To know a robot joint's true angle, a magnetic ring must turn with the joint's output tube, which is ground to 31.8 mm and ends 20 mm above the encoder's reading face. This piece carries the ring (bore 46 mm, 5 mm thick) 1 mm above that face, and runs in a 50 × 65 × 7 mm bearing that starts at 7 mm and keeps ring and reader concentric. A fixed plate round the bearing ends at 15.5 mm, a circuit board follows at 20.5 mm, with a 40 mm wide heat pad between the two on one side, 31 to 40 mm from the axis, and the piece has to come off the tube for service from the side; 300 a year.

Ring, bearing and tube share one axis, so the hub is turned, with its seats cut true to each other. C45 steel expands like the steel ring and bearing, and holds a small thread in a thin wall. It is blackened against rust.

From the reading face up, the hub starts at 1 mm with a 45.97 mm seat for the ring. A 1 mm shoulder, 53 mm across, follows; the ring stops on one side of it and the bearing on the other, which sets both heights. The bearing's 49.98 mm seat runs from 7 to 14 mm. Both seats are slightly loose, for adhesive.

Above the bearing the hub narrows to a 40 mm collar that ends level with the tube. One M3 set screw in it, at 17.8 mm, lies between plate and board. With the joint at zero it faces the heat pad, which blocks the key; the joint is first turned 60° either way, and then a key reaches it. The 31.83 mm bore slides on the tube with 0.03 mm play.

CAD program (FreeCAD, mm):

```python
"""Large encoder hub. Carries the absolute ring beside its own bearing, and is set on the output tube by one screw. The encoder's reading face lies at z = 103."""

import FreeCAD as App
import Part
from FreeCAD import Vector

SEAL_LAND = 8  # the reducer's output lies this far inside the nose


class Size:
    """One size of joint. z runs along its axis from the output to the cap, x along its neck; z = 0 is the neck's axis."""

    def __init__(self, nose, depth, out_z, back_m, stack, winding, floor_t, bearing, ring_seat, tube, brake_h):
        self.bearing, self.ring_seat, self.tube = bearing, ring_seat, tube
        self.output = SEAL_LAND - nose
        self.seat = self.output + out_z
        self.back = self.seat + depth
        self.floor = self.back + floor_t
        self.stack_low = self.floor + back_m + 2 + winding
        self.stack_top = self.stack_low + stack
        self.case_top = self.stack_top + winding + 4
        self.plate_top = self.case_top + 11
        self.brake_top = self.plate_top + brake_h
        self.reader_z = self.brake_top + 8
        self.head_bearing_z = self.reader_z + READER_T + 7
        self.head_top = self.head_bearing_z + BEARING_W + 1.5
        self.board_z = self.head_top + BOARD_POST
        self.tube_d, self.tube_top = tube[0] - 0.2, self.board_z - 0.5


READER_T = 2
BOARD_POST = 5
BEARING_W = 7
LARGE = Size(
    nose=108,
    depth=44,  # reducer
    out_z=32,  # its output
    back_m=5,  # its input
    stack=50, winding=6.5, floor_t=6,  # motor
    bearing=(50, 65), ring_seat=46, tube=(32, 2),  # rotor shaft
    brake_h=26)


def turn(points, edge):
    """Revolves a half section of (diameter, z) about z, with a lead-in on every square outside corner."""
    points = [Vector(d / 2, 0, z) for d, z in points]
    hand = sum(a.cross(b).y for a, b in zip(points, points[1:] + points[:1]))
    section = []
    for a, b, c in zip(points[-1:] + points, points, points[1:] + points[:1]):
        u, v = (a - b).normalize(), (c - b).normalize()
        broken = abs(u.dot(v)) < 0.01 and v.cross(u).y * hand > 0 and min((a - b).Length, (c - b).Length) > 2.5 * edge
        section += [b + u * edge, b + v * edge] if broken else [b]
    face = Part.Face(Part.makePolygon(section + section[:1]))
    return face.revolve(Vector(0, 0, 0), Vector(0, 0, 1), 360)


j = LARGE

bore_d, low, z = j.tube_d + 0.03, j.reader_z + READER_T + 1, j.head_bearing_z
seat, journal = j.ring_seat - 0.03, j.bearing[0] - 0.02
collar = min(j.tube[0] + 8, journal)
hub = turn([
    (bore_d, low), (seat, low), (seat, z - 1), (j.bearing[0] + 3, z - 1), (j.bearing[0] + 3, z), (journal, z),
    (journal, z + BEARING_W), (collar, z + BEARING_W), (collar, j.tube_top), (bore_d, j.tube_top)], 0.3)

hub_screw = Part.makeCylinder(
    3 / 2, (collar - bore_d) / 2 + 2, Vector(-collar / 2 - 1, 0, j.head_top + 2.3), Vector(1, 0, 0))
hub = hub.cut(hub_screw)

result = hub
Part.show(result)
```
